Requirements for the piece that joins a gripper's body to the plate on a robot's wrist. Datum: centre of the body's top, z up.

- Body: 72 × 34 (x × y), 85 deep; centring bore Ø26; four M3 threads, 8 deep, at (±20, ±5).
- Wrist plate, above: Ø63 × 7, bore Ø20; M4 threads right through at (±6.5, ±24.5). Four M6 cap-screw heads, Ø10 × 6, hang below it on Ø50 at 45°.
- Both neighbours have a reamed 3.02 hole at (−27, 0), 5 deep in the body and right through the plate, for setting the angle.
- The gripper is taken off as a unit by a fitter with a hex key, the body still closed.
- Load: 30 N m about the axis or across it.
- Height between body and plate: 15 at most.
- Coolant splashes. 1,500 a year.

The gripper has to come off with its body closed, so two sets of screws are needed. Four M3 go down into the body first, while the mount is on the bench. Four M4 then go up into the wrist plate. These lie 24.5 mm from the centre line and the body's side is at 17, so a key passes beside it.

The mount is a disc, Ø63 × 11, turned from 6061 because its two pilots must be in line: Ø25.98 below, Ø19.96 above, each 2 high. It is then drilled from both faces.

The thickness comes from the heads. M3 and M4 heads are sunk 5 mm, leaving 6 mm under each. Four pockets, 6.5 deep, swallow the M6 heads and leave 2.6 mm of floor under the drill's point.

One 3 mm pin, pressed through the disc and standing out 4.5 on both sides, sets the angle of body and plate together.

CAD program (build123d, mm):

```python
"""Gripper mount."""

from dataclasses import dataclass
from math import cos, dist, radians, sin, tan
from build123d import *

PITCH = {2: 0.4, 2.5: 0.45, 3: 0.5, 4: 0.7, 5: 0.8, 6: 1, 10: 1, 12: 1}
CLEAR = {2: 2.4, 2.5: 2.9, 3: 3.4, 4: 4.5, 5: 5.5, 6: 6.6}
HEAD_BORE = {2: 4.2, 2.5: 5, 3: 6, 4: 7.5, 6: 10.5}
DRILL_POINT = 140
LEAD_IN = 0.4
SLIP = 0.04
CLOSE = 0.02
PILOT = 2
REGISTER_D = 63
TOOL_CIRCLE = 50
MOUNT_T = 11
MOUNT_PILOT, BODY_PILOT, MOUNT_BOLTS, BODY_BOLTS = 20, 26, (6.5, 24.5), (20, 5)
MOUNT_DOWEL, MOUNT_PIN = (3, 20), [(-27, 0)]  # one dowel through the mount clocks adapter and body
FLIP = Rot(180, 0, 0)


def polar(r, angle):
    return (r * cos(radians(angle)), r * sin(radians(angle)))


def circle_of(d, count, start=0):
    return [polar(d / 2, start + 360 * k / count) for k in range(count)]


def four(x, y):
    return [(x, y), (-x, y), (-x, -y), (x, -y)]


def corners(profile):
    """(radius, z) of a section given as (diameter, z) or (diameter, z, chamfer)."""
    points, out = [(p[0] / 2, p[1]) for p in profile], []
    for k, here in enumerate(points):
        if len(profile[k]) == 2:
            out.append(here)
            continue
        for other in (points[k - 1], points[(k + 1) % len(points)]):
            out.append(tuple(a + (b - a) * profile[k][2] / dist(here, other) for a, b in zip(here, other)))
    return out


def round_body(profile):
    with BuildPart() as body:
        with BuildSketch(Plane.XZ):
            Polygon(*corners(profile), align=None)
        revolve(axis=Axis.Z)
    return body.part


def turned(profile, mode=Mode.ADD, at=Pos()):
    add(at * round_body(profile), mode=mode)


@dataclass
class Holes:
    """Like holes at (x, y), entered at z; way is -1 downward, 1 upward."""

    at: list
    z: float
    way: int
    d: float
    depth: float
    through: bool = True
    tap: bool = False
    ream: bool = False
    head: tuple = ()  # counterbore: diameter, depth
    sink: float = 0  # countersink diameter

    core = property(lambda h: h.d - PITCH[h.d] if h.tap else round(h.d - 0.2, 1) if h.ream else h.d)
    drilled = property(lambda h: h.depth if h.through else h.depth + (3 * PITCH[h.d] if h.tap else 0.8 if h.ream else 0))

    def section(self):
        mouth = [(self.head[0], 0), self.head, (self.d, self.head[1])] if self.head else [(self.d, 0)]
        if self.sink:
            mouth = [(self.sink, 0), (self.d, (self.sink - self.d) / 2)]
        end = [(self.core, self.depth), (self.core, self.drilled)] if self.drilled > self.depth else []
        point = 0 if self.through else self.core / 2 / tan(radians(DRILL_POINT / 2))
        return [(d, self.z + self.way * deep) for d, deep in [(0, 0), *mouth, (self.d, self.depth), *end, (0, self.drilled + point)]]

    def seats(self, frame=Pos()):
        """Where the screws' heads bear."""
        z = self.z + self.way * (self.head[1] if self.head else 0)
        return [frame * Pos(x, y, z) * (FLIP if self.way > 0 else Pos()) for x, y in self.at]


def drill(*patterns, frames=(Pos(),)):
    for holes in patterns:
        bit = round_body(holes.section())
        with Locations(*[frame * Pos(x, y) for frame in frames for x, y in holes.at]):
            add(bit, mode=Mode.SUBTRACT)


def for_screws(at, z, way, size, depth, head=0):
    return Holes(at, z, way, CLEAR[size], depth, head=(HEAD_BORE[size], head) if head else ())


TOOL_BOLTS = circle_of(TOOL_CIRCLE, 4, 45)


def gripper_mount_profile():
    upper, lower = MOUNT_PILOT - SLIP, BODY_PILOT - CLOSE
    return [(12, -PILOT, LEAD_IN), (lower, -PILOT, LEAD_IN), (lower, 0), (REGISTER_D, 0, 0.6), (REGISTER_D, MOUNT_T, 0.6), (upper, MOUNT_T), (upper, MOUNT_T + PILOT, LEAD_IN), (12, MOUNT_T + PILOT, LEAD_IN)]


def gripper_mount_holes():
    return [for_screws(four(*MOUNT_BOLTS), 0, 1, 4, MOUNT_T, 5), for_screws(four(*BODY_BOLTS), MOUNT_T, -1, 3, MOUNT_T, 5),
            Holes(TOOL_BOLTS, MOUNT_T, -1, HEAD_BORE[6], 6.5, through=False), Holes(MOUNT_PIN, MOUNT_T, -1, MOUNT_DOWEL[0], MOUNT_T, ream=True)]


def point(frame, x=0, y=0, z=0):
    return [round(v, 3) for v in (frame * Pos(x, y, z)).position]


with BuildPart() as mount:
    turned(gripper_mount_profile())
    drill(*gripper_mount_holes())

result = mount.part
```
